Three of these line the jaws of a gripper that lifts round plastic mouldings, 38 to 40 mm across, at up to 80 °C. They must not scratch the part.

Each sits on a flat plate, 15 wide, 20 long and 3.5 thick. From the middle of the pad's back, the plate has four 4.3 mm holes at ±3.5 across and ±4.7 along, countersunk to 5.3 on the pad's side and counterbored 5.2 × 1.5 deep on the far side. The user must be able to change a pad by hand, on the robot.

With the jaws open, the plate comes within 24.9 mm of the part's axis, and a 40 mm part must enter with 1.5 mm to spare. When gripping, the plate leans in by 3 to 5°, so the lower end touches first. Each pad presses with about 8 N and must hold 2 N along the part's axis. Yearly need: 3,000.

Heat, soft contact and grip point to silicone. Holding 2 N with 8 N of pressure needs friction of only 0.25, which dry silicone should exceed.

The face is hollowed to a 24 mm radius, more than the largest part's 20, so the part meets the middle and not the edges. The pad is 4 mm thick at its edges and 2.8 in the middle, which leaves 24.9 − 2.8 − 20 = 2.1 mm to spare on entry. Sixteen ribs at 1.2 mm pitch run crosswise, against the direction in which the part would slip out. They stand 0.2 high and also give a little where the leaning pad touches first.

Four studs hold it without glue or tools. Their 5 mm heads have cones that lead them through the 4.3 holes. The necks are 1.85 long against 2.0 mm of plate, so the stretch keeps the pad drawn down. It is pressed in a two-plate mould that parts at its back, and the soft heads strip out.

The model, in CadQuery:

```python
"""Pad. Its back lies on z = 0 with the studs upward; y runs along the paddle."""

import math
import cadquery as cq

PADDLE_T = 3.5
PADDLE_W = 15
STUD_ACROSS, STUD_ALONG = 7, 9.4
STUD_HOLE_D = 4.3
STUD_BORE_DEPTH = 1.5
PAD_T, PAD_HOLLOW_R = 4, 24
RIBS, RIB_PITCH, RIB_R, RIB_H = 16, 1.2, 0.45, 0.2
PAD_L = RIBS * RIB_PITCH
HEAD_D, HEAD_RIM, HEAD_H, HEAD_TIP_D = 5, 0.4, 1.9, 2.6
STUD_STRETCH = 0.15  # keeps the pad drawn onto the paddle
PAD_SAG = PAD_HOLLOW_R - math.sqrt(PAD_HOLLOW_R**2 - (PADDLE_W / 2) ** 2)

neck = PADDLE_T - STUD_BORE_DEPTH - STUD_STRETCH
pad = cq.Workplane("XY").box(PADDLE_W, PAD_L, PAD_T, centered=(True, True, False))
pad = pad.translate((0, 0, -PAD_T))

# Hollow face with crosswise ribs, turned about an axis 24 mm from the rib tips, beyond the gripped part's own
axis_z = PAD_SAG - PAD_T - PAD_HOLLOW_R
root = PAD_HOLLOW_R + RIB_H
hollow_end = (PAD_L + RIB_PITCH) / 2
# Each rib's round tip runs into root fillets of the same radius, halfway up the rib
flank_y = math.sqrt((2 * RIB_R) ** 2 - (2 * RIB_R - RIB_H) ** 2) / 2
flank_r = PAD_HOLLOW_R + RIB_H / 2
hollow = (
    cq.Workplane("YZ", origin=(0, 0, axis_z))
    .moveTo(-hollow_end, 0)
    .lineTo(-hollow_end, root)
)
for i in range(RIBS):
    y = (i - (RIBS - 1) / 2) * RIB_PITCH
    hollow = (
        hollow.lineTo(y - 2 * flank_y, root)
        .tangentArcPoint((y - flank_y, flank_r), relative=False)
        .tangentArcPoint((y + flank_y, flank_r), relative=False)
        .tangentArcPoint((y + 2 * flank_y, root), relative=False)
    )
hollow = (
    hollow.lineTo(hollow_end, root)
    .lineTo(hollow_end, 0)
    .close()
    .revolve(360, (0, 0), (1, 0))
)
pad = pad.cut(hollow)

# Studs, whose cones lead the heads through the paddle
stud = (
    cq.Workplane("XZ")
    .polyline(
        [
            (0, 0),
            (STUD_HOLE_D / 2, 0),
            (STUD_HOLE_D / 2, neck),
            (HEAD_D / 2, neck),
            (HEAD_D / 2, neck + HEAD_RIM),
            (HEAD_TIP_D / 2, neck + HEAD_H),
            (0, neck + HEAD_H),
        ]
    )
    .close()
    .revolve(360, (0, 0), (0, 1))
    .val()
)
studs = (
    cq.Workplane("XY")
    .rarray(STUD_ACROSS, STUD_ALONG, 2, 2)
    .eachpoint(lambda loc: stud.moved(loc))
)

result = pad.union(studs)
```
